A drone's nose cover needs two fixing points under the front edge of a 2 mm plate. Design the small piece that makes one; the same piece must serve left and right.

Datum: the point where the cover's screw enters the piece's front face, with y running back and z up. The cover's M2 screw comes in along +y and reaches 3 mm deep. The plate's underside is at z 4. An M2 × 6 screw comes down through the plate at y 8.5. Behind the piece, from y 12 on, slides a battery with its top at z −5.

The load is small: the cover's weight, wind and a knock by hand. The cover comes off for service, so the thread must last. 200 a year.

A bent tab would be too thin for a lasting M2 thread, so this is a solid block. It is sawn from 8 mm square 6061 bar, 12 mm long, and only drilled and tapped in a jig.

The 8 mm section puts the cover's screw 4 mm under the plate, in the middle of the bar, and keeps the block's underside 1 mm above the battery's top. Being symmetrical, one block serves both sides.

The front thread is 4 mm deep for 3 mm of screw, and its tapping drill stops at 5.2 mm. The upright thread runs right through at 8.5 mm, so 2.3 mm of metal stays between the two holes and the screws never meet. One screw from above is enough: the flat top bears on the plate, and the cover's own screw keeps the block from turning.

CAD program (CadQuery, mm):

```python
"""Nose block."""

import cadquery as cq

PITCH = {2: 0.4, 2.5: 0.45, 3: 0.5, 4: 0.7}  # ISO coarse threads
BLOCK_W = 8
BLOCK_L = 12
BLOCK_HOLE = 8.5
BLOCK_THREAD = 4


def tapped(wp, size, depth):
    """Blind threads, drilled three pitches deeper."""
    return wp.cboreHole(size - PITCH[size], size, depth, depth + 3 * PITCH[size])


p = cq.Workplane("XY").box(BLOCK_W, BLOCK_L, BLOCK_W, centered=(True, False, True))
p = tapped(p.faces("<Y").workplane(origin=(0, 0, 0)), 2, BLOCK_THREAD)
p = p.faces(">Z").workplane(origin=(0, BLOCK_HOLE, 0)).hole(2)

result = p
```
